Design the cover for the signal lead of a servo motor, 20,000 a year. It sits on the rear bracket's flat top, next to the seam with the housing. x is measured from the flange, negative to the rear; y across from the axis; z up from the bracket's top.

- Seam at x = −91.4; the housing's top may stand slightly higher than the bracket's.
- Core hole: 5 mm, at x = −104.8, y = 1.7.
- M2.5 threads at (−94.2, −7.3) and (−105, 12.3), 4 mm deep or more. The first runs through the wall into the motor.
- Rubber pad on the bracket only, 1.5 mm thick, to be squeezed by about a quarter.
- Lead: 5.8 mm, axis at z = 7.3, heading 30 degrees from forward toward +y. A crimped ring, 7.6 mm across and 3 mm long, is centred at (−101, 6.2). It must hold 50 N.
- Rubber grommet on the lead: 5.58 mm bore, a nose 7.82 mm wide that fills the exit, and behind it a flange 10.2 mm wide and 2.2 mm thick.
- Another box stands ahead of x = −88, within y = ±11. Its upright edges are rounded to 1.2 mm, and its sides lean in by 2 degrees.
- Room: x −110 to −89, y −13 to 20, height 16 mm.
- IP67.

The lead has to pass the box ahead, so its exit face is cut at 30 degrees, square to the lead. A straight lead then clears that box's rounded corner by 0.2 mm. The rest is a moulded PBT-GF30 V0 cap, 14 mm high.

The seam is the risk. A rim across both castings would rock on a step and lose the seal. The box therefore stands and seals on the bracket alone. Its front wall is 3.2 mm thick and reaches back over the seam, and its underside ahead of x = −91.6 is raised by 0.3 mm to clear the housing.

A foot 2 mm high stands out 0.9 mm round the walls. Behind and beside the pad it forms the rim, and a ledge 1.15 mm up squeezes the rubber by 23 %.

The lead leaves through an arch 7.6 mm wide, open below. It squeezes the grommet's wall from 1.12 to 0.9 mm, by 20 %, and presses the nose onto the pad, which seals the exit. The grommet's flange sits in a 2.4 mm space between wall and fork.

Inside, a fork with a 5.9 mm opening holds the 7.6 mm ring against pull. A stop with a 4.2 mm opening takes push. The screw seats are 10.3 mm up, so 14 mm screws with 0.5 mm washers enter the bracket by 3.2 mm. The washers are nylon and seal under the heads, as the front thread opens into the motor.

CAD program (build123d, mm):

```python
"""Encoder box."""

import math
from build123d import *

FRAME = 80
SEAM_Z = -91.4
CLEAR = {2: 2.4, 2.5: 2.9, 3: 3.4}
BOX_WALL, BOX_RIM, BOX_TOP, BOX_DRAFT, BOX_EDGE_R, BOX_CORNER_R = 2.2, 0.9, 1.6, 2, 0.6, 1.2
BOX_BOSS_D, BOX_NOTCH = 5.2, 6.4
EXIT_DRAFT = 3  # of the face with the lead's arch, where the mould's core shuts on its cavity
PAD_T, PAD_GAP = 1.5, 1.15  # squeezed 23 %, and 11 % with a thin pad in a deep box
ENCODER_BOX_X, ENCODER_BOX_Y, ENCODER_BOX_H = (-108.7, -90.2), (-11, 16), 14
ENCODER_SLANT, ENCODER_SLANT_X, FOOT, FOOT_H = 30, -98, 0.9, 2  # the lead leaves square to a slanted face, and so passes the box ahead
SEAM_WALL, SEAM_RELIEF = 3.2, 0.3  # the box seals and stands on the bracket alone: its front wall reaches back over the seam, and clears the housing
ENCODER_SCREWS = [(-94.2, -7.3), (-105, 12.3)]
ENCODER_SCREW_Z = 10.3
ENCODER_D = 5.8
ENCODER_ALONG = 7
ENCODER_Z = 7.3
ENCODER_ARCH = 7.6
ENCODER_RING = (7.6, 3)
ENCODER_STOP_ARCH = 4.2
GROMMET_T = 2.4
FORK_T = 1.3
STOP_T = 1.1
ANCHOR_PLAY = 0.1
RIB_DRAFT = 0.5
RING_X = -(BOX_WALL + GROMMET_T + FORK_T + ANCHOR_PLAY)  # the ring's front, from the box's face
ON_FLOOR = (Align.CENTER, Align.CENTER, Align.MIN)


def tan(angle):
    return math.tan(math.radians(angle))


def outline(points, plane=Plane.XY):
    """A polygon; a third number rounds that corner."""
    area = sum(a[0] * b[1] - b[0] * a[1] for a, b in zip(points, [*points[1:], points[0]]))
    with BuildSketch() as sketch:
        Polygon(*[p[:2] for p in (points if area > 0 else points[::-1])], align=None)
        for p in points:
            if len(p) > 2:
                fillet(sketch.vertices().sort_by_distance((*p[:2], 0))[0], p[2])
    return plane * sketch.sketch


def box_outline(corners, inset=0):
    with BuildSketch() as plan:
        add(outline(corners))
        if inset:
            offset(amount=-inset, kind=Kind.INTERSECTION)
        fillet(plan.vertices(), BOX_CORNER_R if inset <= 0 else 0.6)
    return plan.sketch


def arch(x, y, z, width):
    """An opening across x: round over z, and open below."""
    with BuildSketch(Plane.YZ.offset(x)) as opening:
        with Locations((y, z)):
            Circle(width / 2)
            Trapezoid(width + 2 * z * tan(1), z, 89, align=(Align.CENTER, Align.MAX))
    return opening.sketch


def screw_notch(screw, ways, width, z):
    """The seat of a screw's head: round behind the screw, and open toward each of the ways."""
    with BuildSketch(Plane.XY.offset(z)) as notch:
        with Locations((screw[0] + sum(w[0] for w in ways) * width, screw[1] + sum(w[1] for w in ways) * width)):
            RectangleRounded(*[width * (1 + 2 * any(w[k] for w in ways)) for k in (0, 1)], width / 2 - 0.2)
    return notch.sketch


def drafted_block(corners, height, exit_at, outset=0):
    """Its sides lean by the usual draft, and the face that the lead leaves leans further."""
    with BuildPart() as block:
        with BuildSketch():
            add(outline(corners))
            offset(amount=outset, kind=Kind.INTERSECTION)
        extrude(amount=height, taper=BOX_DRAFT)
        split(bisect_by=Plane(exit_at * Location((outset, 0, 0), (0, 90 - EXIT_DRAFT, 0))), keep=Keep.BOTTOM)
        fillet(block.edges().filter_by(Plane.XY, reverse=True), BOX_CORNER_R)
    return block.part


def box_skin(corners, height, exit_at, foot):
    with BuildPart() as skin:
        add(drafted_block(corners, height, exit_at))
        fillet(skin.faces().sort_by(Axis.Z)[-1].edges(), BOX_EDGE_R)
        if foot:
            add(drafted_block(corners, FOOT_H, exit_at, foot))
    return skin.part


def anchor_ribs(height, level, cable_d, ring_size, stop_arch, spans):
    """Fork and stop about the crimp ring, in the lead's frame; they hang from the roof and end over the pad."""
    stop_x = RING_X - ring_size[1] - ANCHOR_PLAY
    with BuildPart() as ribs:
        for x, thick, width, span in zip((RING_X + ANCHOR_PLAY + FORK_T, stop_x), (FORK_T, STOP_T), (cable_d + ANCHOR_PLAY, stop_arch), spans):
            with BuildSketch(Plane.XY.offset(PAD_T)):
                with Locations((x - thick / 2, 0)):
                    Rectangle(thick - 0.1, span)
            extrude(amount=height, taper=-RIB_DRAFT)
            extrude(arch(x + 0.2, 0, level, width), -thick - 0.4, mode=Mode.SUBTRACT)
    return ribs.part


def cable_box(corners, inside, ledge, height, screws, ways, screw_z, exit_at, level, arch_w, ring_size, ribs, foot=0):
    """A cap whose rim stands on the motor, and whose ledge and screw bosses squeeze the pad."""
    with BuildPart() as room:
        extrude(inside, height - BOX_TOP, taper=BOX_DRAFT)
        for screw, way in zip(screws, ways):
            extrude(screw_notch(screw, way, BOX_NOTCH + 2, screw_z - BOX_TOP), height, taper=-1, mode=Mode.SUBTRACT)
            extrude(screw_notch(screw, way, BOX_BOSS_D, 0), height, taper=-0.6, mode=Mode.SUBTRACT)
        extrude(exit_at * arch(RING_X, 0, level, ring_size[0] + 2 * ANCHOR_PLAY), -ring_size[1] - 2 * ANCHOR_PLAY)
        add(exit_at * ribs, mode=Mode.SUBTRACT)
        extrude(ledge, PAD_GAP)
    with BuildPart() as box:
        add(box_skin(corners, height, exit_at, foot))
        add(room.part, mode=Mode.SUBTRACT)
        for screw, way in zip(screws, ways):
            extrude(screw_notch(screw, way, BOX_NOTCH, screw_z), height, taper=-BOX_DRAFT, mode=Mode.SUBTRACT)
            with Locations(screw):
                Cone(CLEAR[2.5] / 2 + 0.1, CLEAR[2.5] / 2 - 0.05, screw_z, align=ON_FLOOR, mode=Mode.SUBTRACT)
        extrude(exit_at * arch(foot, 0, level, arch_w), -(foot + BOX_WALL + 0.6), mode=Mode.SUBTRACT)
    return box.part


def encoder_plan(front):
    """Corners of the encoder box, with its front wall at this x."""
    (rear, _), (near, far) = ENCODER_BOX_X, ENCODER_BOX_Y
    return [(rear, near), (front, near), (front, far - (front - ENCODER_SLANT_X) / tan(ENCODER_SLANT)), (ENCODER_SLANT_X, far), (rear, far)]


ENCODER_BOX = encoder_plan(ENCODER_BOX_X[1])
ENCODER_WAYS = [[(1, 0), (0, -1)], [(-1, 0), (0, 1)]]
ENCODER_EXIT = Location((ENCODER_SLANT_X, ENCODER_BOX_Y[1]), ENCODER_SLANT) * Location((0, -ENCODER_ALONG))

ribs = anchor_ribs(ENCODER_BOX_H, ENCODER_Z, ENCODER_D, ENCODER_RING, ENCODER_STOP_ARCH, (30, 12))
inside = box_outline(encoder_plan(ENCODER_BOX_X[1] - SEAM_WALL + BOX_WALL), BOX_WALL)
with BuildPart() as box:
    add(cable_box(ENCODER_BOX, inside, box_outline(encoder_plan(SEAM_Z), BOX_RIM - FOOT), ENCODER_BOX_H, ENCODER_SCREWS, ENCODER_WAYS, ENCODER_SCREW_Z,
                  ENCODER_EXIT, ENCODER_Z, ENCODER_ARCH, ENCODER_RING, ribs, FOOT))
    with Locations((SEAM_Z - 0.2, 0)):
        Box(SEAM_WALL, FRAME, SEAM_RELIEF, align=(Align.MIN, Align.CENTER, Align.MIN), mode=Mode.SUBTRACT)

result = box.part
```
